- Carries the handle's spindle in a vacuum oven's door and holds the pin that limits the handle to a quarter turn.
- Datum: the spindle's axis, and the latch bridge's face on the chamber side; plus is towards the chamber, in mm.
- Bridge: 3 thick, with a 24.4 hole.
- Two plastic spindle bushes, 14 outside, bodies 8 long, flanges 20 x 1. The flanges seat at -4 and +26.5.
- Stop pin: spring pin 5 x 20, 15 above the axis, tip at +31. The cam that strikes it starts at +28.
- Room: a fixed keeper's head comes within 21.5 below the axis, from +20 to +28.
- Load along the spindle, towards the chamber: 118 N; an estimated 1.5 kN if the handle is forced.
- Load on the stop: 200 N x 110 = 22 N m, so 22 000 / 15 = 1470 N.
- We build 300 ovens a year with two doors each: 600 pieces.

Both bushes have to share one axis, so the boss is a single turned piece whose 14 mm bore is reamed in one pass. S235 welds readily to the bridge. The bore is masked while the door is coated.

A 24 mm spigot centres the boss in the bridge. The shoulder behind it, 40 mm across, sets it square and at the right depth. The spindle pulls it away from that shoulder, so the weld carries the latch's force.

The body's 40 mm diameter leaves 1.5 mm to the keeper's head. It also holds the stop pin, with 5.5 mm of steel towards the bore and 2.5 mm outside.

The pin's hole is 15.5 mm deep and blind, so the pin bottoms with 4.5 mm standing out. A forced handle loads it 3 mm beyond the face. Pressure at the hole's mouth is then 1470 / (5 x 15.5) + 6 x 1470 x 10.75 / (5 x 15.5²) = 98 MPa, well below yield.

CAD program (build123d, mm):

```python
"""Latch boss. Origin at its shoulder on the bridge, z toward the chamber, -y up.
PAN_FRONT, BRIDGE_Y, BOSS_Y, CAM_Y and STOP_TIP count from the cabinet's front, which lies at z = 53 when the door is shut."""

from build123d import *

DRILL_POINT = 0.3
EASE = 0.5  # chamfer on turned edges
PAN_FRONT = -56
LATCH_BRIDGE_T = 3
BOSS_SPIGOT = 24
BRIDGE_Y = PAN_FRONT + LATCH_BRIDGE_T
BOSS_D = 40
BOSS_BORE = 14
STOP_D = 5
BOSS_Y = (-57, -26.5)
CAM_Y = -25
STOP_R = 15
STOP_PIN = 20
STOP_TIP = CAM_Y + 3
X, Y, Z = (1, 0, 0), (0, 1, 0), (0, 0, 1)
LEFT = (-1, 0, 0)
DOWN = (0, 0, -1)
ON_BASE = (Align.CENTER, Align.CENTER, Align.MIN)
CUT = Mode.SUBTRACT


def across(axis, level):
    """The sketch plane square to an axis. Its coordinates are y, z across X; x, z across Y; x, y across Z."""
    return {X: Plane.YZ.offset(level), Y: Plane.XZ.offset(-level), Z: Plane.XY.offset(level)}[axis]


def rounds(d, start, end, places=((0, 0),), axis=Z, mode=Mode.ADD):
    with BuildSketch(across(axis, start)) as circles:
        with Locations(*places):
            Circle(d / 2)
    extrude(circles.sketch, end - start, dir=axis, mode=mode)


def holes(d, start, end, places=((0, 0),), axis=Z):
    rounds(d, start, end, places, axis, CUT)


def turned(profile, mode=Mode.ADD):
    """Revolves a closed profile of (diameter, z) about Z."""
    with BuildSketch(Plane.XZ) as half:
        Polygon(*[(d / 2, z) for d, z in profile], align=None)
    revolve(half.sketch, Axis.Z, mode=mode)


def at(point, z_way=Z, x_way=None):
    """A place: the piece's origin at the point, its z and x along the ways given."""
    return Location(Plane(point, x_dir=x_way or (Y if z_way in (X, LEFT) else X), z_dir=z_way))


front, end, floor = BOSS_Y[0] - BRIDGE_Y, BOSS_Y[1] - BRIDGE_Y, STOP_TIP - STOP_PIN - BRIDGE_Y
with BuildPart() as boss:
    turned([(BOSS_BORE, front), (BOSS_SPIGOT, front), (BOSS_SPIGOT, 0), (BOSS_D, 0), (BOSS_D, end), (BOSS_BORE, end)])
    rims = boss.edges().filter_by(GeomType.CIRCLE).group_by(Axis.Z)
    chamfer(rims[0] + rims[-1], EASE)
    holes(STOP_D, floor, end, [(0, -STOP_R)])
    with Locations(at((0, -STOP_R, floor), DOWN)):
        Cone(STOP_D / 2, 0, DRILL_POINT * STOP_D, align=ON_BASE, mode=CUT)

result = boss.part
```
